Each side of a curved aluminium beam has an open roller track. Its bare floor is visible and collects dirt; this part gives it a smooth coloured face that wipes clean.

- Track: flat floor between radius 951 and 1,001 mm.
- End stops are centred at -77.1° and 62.4° on the arc, each 26 mm long.
- Two running wires stand over the floor, with 40 mm between them and their undersides 5 mm above it. They are fitted first; the beam's ends are still open then.
- Rollers pass 2 mm above the floor and must never touch the part.
- No load apart from wiping with disinfectant.
- 600 a year.

Only 2 mm lie between floor and rollers, so the liner is 1 mm ABS sheet, which leaves 1 mm of air. Blue sheet needs no paint, and the liner is bonded to the floor.

It is one arc from 952 to 1,000 mm radius, with 1 mm of play at each edge. At 48 mm it is wider than the gap between the wires, so it cannot drop in from the side. Being a true arc, it slides in from the beam's open end, under the wires.

It covers 137.7° and ends about 2 mm short of each stop. The whole arc fits in a rectangle of about 1,870 x 660 mm, so it is laser-cut in one piece without a joint that could lift under a passing roller. No tool is needed.

The part in OpenSCAD (millimetres):

```openscad
// Track liner.

$fn = 720;

TRACK_R = [951, 1001];
TRACK_STOPS = [-77.1, 62.4];
LINER_T = 1;

// x and z of a point on the beam's track; angles rise from -x toward +z.
function on_arc(radius, angle) = radius * [-cos(angle), sin(angle)];

module sector(radii, arc) {
    steps = ceil($fn * (arc[1] - arc[0]) / 360);
    angles = [for (i = [0:steps]) arc[0] + (arc[1] - arc[0]) * i / steps];
    polygon(concat(
        [for (a = angles) on_arc(radii[0], a)],
        [for (i = [steps:-1:0]) on_arc(radii[1], angles[i])]
    ));
}

translate([0, LINER_T, 0])
    rotate([90, 0, 0])
        linear_extrude(LINER_T)
            sector([TRACK_R[0] + 1, TRACK_R[1] - 1], [TRACK_STOPS[0] + 0.9, TRACK_STOPS[1] - 0.9]);
```
